This is the fixed ring of a planetary stage, and also the housing between a drive's bearing head and its motor. From its front face, the head enters with a 20.17 mm pilot, 1.2 mm long, then an M20 × 0.5 external thread to 5.4 mm. A carrier plate of 16.8 mm turns from 5.9 to 9.9 mm.

Three planets (15 teeth, module 0.4, shift 0.26) circle at 5.8 mm radius from 10.1 to 13.9 mm, and need 44 teeth round them. A loose washer, 19.1 mm across, lies behind them from 14.1 mm. The motor's adapter seats on the rear face at 20.7 mm, with an M20 × 0.5 thread 0.9 to 2.9 mm in and a 19.37 mm nose reaching 6.2 mm in. At worst the teeth take 0.62 Nm and the front thread 0.8 Nm, and both reverse. Width available is 25 mm, in oil mist; 2,000 a year.

Teeth and both threads in one piece keep head, gear and motor on one axis. It is 42CrMo4, strong enough for fine threads in a thin wall, turned and then broached. Blackening protects it in oil mist.

The teeth run from 7.1 to 14.1 mm. Both ends are bored wider than the 18.8 mm tooth roots, so the broach passes straight through, and the rear end of the teeth makes the washer's stop. The tips are cut back to 17.2 mm. That clears the carrier by 0.2 mm all round and the planets' roots by about as much.

At 22 mm outside, 1.6 mm of wall stands behind the tooth roots. The thinnest place is 0.9 mm, at the front pilot and at the run-outs beside the threads. A 19.4 mm bore ahead of the rear thread guides the adapter's nose. The threads are secured with thread locker, since the torque reverses.

The model, in CadQuery:

```python
"""Ring gear."""

import math
import cadquery as cq

BODY_D = 22
FLANGE_L = 5
HOUSING_L = 9.3
RING_L = 20.7
SEAM = 0.15
EDGE = 0.2
OUT_W = 5
SHOULDER_L = 0.5
RACE_T = 1
DISC_T = 2.5
ROLLER_D = 1.5
SETTING_L = 2.2
THREAD_D = 20
RELIEF_W = 0.9
RING_PILOT_D = 20.2
RING_PILOT_L = 1.2
TEETH_RELIEF_W = 1.5  # the thread's run-out in front of the ring's teeth
MODULE, PRESSURE_ANGLE, BACKLASH = 0.4, 20, 0.03
RING_TEETH = 44
PLANET_SHIFT = 0.26
RING_BORE = 17.2  # over the tips of its teeth, which are cut back to clear the planets' roots
PLANET_W = 3.8
PLANET_PLAY = 0.2
END_PLAY = 0.1
CARRIER_T = 4
NOSE_D = 19.4
ADAPTER_THREAD_L = 2.9
Z_HOUSING = -FLANGE_L
Z_RING = Z_HOUSING - HOUSING_L
Z_RACE = Z_HOUSING
Z_DISC = Z_RACE - RACE_T - ROLLER_D
Z_REAR_RACE = Z_DISC - DISC_T - ROLLER_D
Z_SETTING = Z_REAR_RACE - RACE_T
Z_CARRIER = Z_SETTING - SETTING_L
CARRIER_L = OUT_W + SHOULDER_L + CARRIER_T
Z_PLANET = Z_CARRIER - CARRIER_L - PLANET_PLAY
Z_WASHER = Z_PLANET - PLANET_W - PLANET_PLAY


def contour(outside, inside):
    """Outside and inside of a turned piece as (diameter, z), front to rear. A third number chamfers that corner."""
    loop = [*outside, *reversed(inside)]
    corners = []
    for k, (d, z, *chamfer_by) in enumerate(loop):
        if not chamfer_by:
            corners.append([(d, z)])
            continue
        ways = [cq.Vector((other[0] - d) / 2, other[1] - z).normalized() * chamfer_by[0] for other in (loop[k - 1], loop[(k + 1) % len(loop)])]
        corners.append([(d + 2 * way.x, z + way.y) for way in ways])
    return sum(corners[:len(outside)], []), sum(corners[len(outside):], [])[::-1]


def half_section(shape):
    outside, inside = shape
    return cq.Workplane("XZ").polyline([(d / 2, z) for d, z in [*reversed(outside), *inside]]).close()


def polar(radius, degrees):
    return radius * math.cos(math.radians(degrees)), radius * math.sin(math.radians(degrees))


HOUSING_SEAT = Z_CARRIER + END_PLAY - Z_HOUSING
HOUSING_END = HOUSING_SEAT - END_PLAY - OUT_W
RING_THREAD_FROM = -RING_PILOT_L - EDGE
RING_THREAD_TO = HOUSING_END + HOUSING_L - EDGE
TEETH_FROM, TEETH_TO = RING_THREAD_TO - TEETH_RELIEF_W, Z_WASHER - Z_RING
RING_SEAT_TO = ADAPTER_THREAD_L + RELIEF_W - RING_L
RING = contour(
    [(BODY_D, 0, SEAM), (BODY_D, -RING_L, SEAM)],
    [(RING_PILOT_D, 0, EDGE), (RING_PILOT_D, RING_THREAD_FROM), (THREAD_D, RING_THREAD_FROM), (THREAD_D, RING_THREAD_TO),
     (RING_PILOT_D, RING_THREAD_TO), (RING_PILOT_D, TEETH_FROM), (RING_BORE, TEETH_FROM), (RING_BORE, TEETH_TO),
     (NOSE_D, TEETH_TO), (NOSE_D, RING_SEAT_TO, EDGE), (RING_PILOT_D, RING_SEAT_TO), (RING_PILOT_D, RING_SEAT_TO - RELIEF_W),
     (THREAD_D, RING_SEAT_TO - RELIEF_W), (THREAD_D, -RING_L, EDGE)])


def flank(teeth, shift, thinner, low, high):
    """Points (radius, degrees from the tooth's middle) up one involute flank."""
    alpha = math.radians(PRESSURE_ANGLE)
    base = MODULE * teeth / 2 * math.cos(alpha)
    at_base = (math.pi / 2 + 2 * shift * math.tan(alpha) - thinner / MODULE) / teeth + math.tan(alpha) - alpha
    first, last = (math.sqrt(max((r / base) ** 2 - 1, 0)) for r in (low, high))
    rolls = [math.sqrt(first ** 2 + (last ** 2 - first ** 2) * k / 4) for k in range(5)]
    return [(base * math.hypot(1, roll), math.degrees(at_base - roll + math.atan(roll))) for roll in rolls]


def toothed(z, teeth, shift, thinner, low, high):
    """An involute outline at height z from radius low to high, with a tooth on +x."""
    side = flank(teeth, shift, thinner, low, high)
    pitch = 360 / teeth
    outline = cq.Workplane("XY", origin=(0, 0, z)).moveTo(*polar(low, -side[0][1]))
    for middle in (pitch * k for k in range(teeth)):
        outline = (
            outline
            .spline([polar(r, middle - a) for r, a in side[1:]], includeCurrent=True)
            .threePointArc(polar(high, middle), polar(high, middle + side[-1][1]))
            .spline([polar(r, middle + a) for r, a in side[-2::-1]], includeCurrent=True)
            .threePointArc(polar(low, middle + pitch / 2), polar(low, middle + pitch - side[0][1]))
        )
    return outline.close()


RING_ROOT_R = MODULE * (RING_TEETH / 2 + 1.25 + PLANET_SHIFT)

ring = half_section(RING).revolve(360, (0, 0, 0), (0, 1, 0))
gaps = toothed(TEETH_FROM, RING_TEETH, PLANET_SHIFT, -BACKLASH, RING_BORE / 2 - 0.1, RING_ROOT_R).extrude(TEETH_TO - TEETH_FROM)

result = ring.cut(gaps)
```
